A drone's camera hangs between two of these, one in each side wall of a plastic cover. The pilot tilts it by hand and it must stay put.

- Wall: a flat round seat, 14.6 mm across, with a through hole 11.2 mm in diameter and two flats 8 mm apart.
- Camera: its side face is 4.0 mm inward from the seat and has an M2 thread 3.5 mm deep. That thread is the tilt axis. It lies 3.2 mm from the hole's centre, in the direction of the flats.
- An M2 x 8 button-head screw goes through the mount into the camera.
- Holding torque: above 0.003 N m, with vibration from the motors.
- A propeller tip passes beside the seat; nothing may stand more than 4 mm out from it.
- 4,000 a year.

Friction has to hold the camera, so the part should be soft and squeezed by the screw. I mould it in TPU, which also damps the motors' vibration.

A flange 14.6 mm across and 2.5 mm thick covers the seat. Behind it a spigot fills the hole, 0.1 mm oversize on each side, so it stays in by itself. Its flats stop it from turning with the camera, which matters because the screw is off centre.

The spigot is 3.7 mm long, 0.3 mm short of the camera. The screw therefore squeezes the flange onto the wall first, and then the spigot onto the camera. About 2.3 mm of thread engages before the squeeze, and 2.6 mm after it.

The head sits in a recess 0.8 mm deep and ends 3 mm out from the seat. A blind pocket, 4 mm wide, takes out the thick middle of the spigot, which would otherwise sink. The spigot tapers 0.6° to leave the mould.

The part in CadQuery (millimetres):

```python
"""Camera mount. One of two soft discs: the screw squeezes the flange onto the canopy, and then the spigot onto the camera."""

from math import hypot, radians, sqrt, tan
import cadquery as cq

M2_CLEAR = 2.2
LEAD_IN = 0.3  # on the edge of the spigot's end
SEAT_X = 13.5  # from the camera's middle to the seat
CAMERA_Y = -43.5
CAMERA_Z = 15
CAMERA_W = 19
DISC_Y, DISC_Z, DISC_D, DISC_T = -45.5, 12.5, 14.6, 2.5
DISC_OFFSET = hypot(CAMERA_Y - DISC_Y, CAMERA_Z - DISC_Z)  # the screw stands off the disc's centre
SPIGOT_D, SPIGOT_FLATS, SPIGOT_POCKET = 11.2, 8, 4
SPIGOT_GRIP, DISC_SQUEEZE = 0.1, 0.3  # the spigot is this much a side over its hole, and this much short of the camera until the screw draws it in
DISC_SINK_D, DISC_SINK = 3.8, 0.8


def spigot_outline(workplane, grow=0):
    """Round, with two flats that key the disc to the canopy."""
    r = SPIGOT_D / 2 + grow
    y = SPIGOT_FLATS / 2 + grow
    x = sqrt(r**2 - y**2)
    return (
        workplane.moveTo(-x, -y)
        .lineTo(x, -y)
        .threePointArc((r, 0), (x, y))
        .lineTo(-x, y)
        .threePointArc((-r, 0), (-x, -y))
        .close()
    )


reach = SEAT_X - DISC_SQUEEZE - CAMERA_W / 2
draft = reach * tan(radians(0.6))

end = spigot_outline(cq.Workplane("XY", origin=(0, 0, -reach)), SPIGOT_GRIP - draft)
spigot = (
    spigot_outline(end.workplane(offset=reach), SPIGOT_GRIP)
    .loft()
    .faces("<Z")
    .edges()
    .chamfer(LEAD_IN)
)
pocket = cq.Solid.makeCone(
    SPIGOT_POCKET / 2, SPIGOT_POCKET / 2 - 0.1, reach, cq.Vector(-SPIGOT_POCKET / 4, 0, -reach)
)

disc = (
    cq.Workplane("XY")
    .circle(DISC_D / 2)
    .extrude(DISC_T)
    .faces(">Z")
    .edges()
    .chamfer(0.4)
    .union(spigot)
    .cut(cq.Workplane(obj=pocket))
    .faces(">Z")
    .workplane(origin=(DISC_OFFSET, 0, DISC_T))
    .cboreHole(M2_CLEAR, DISC_SINK_D, DISC_SINK)
)

result = disc
```
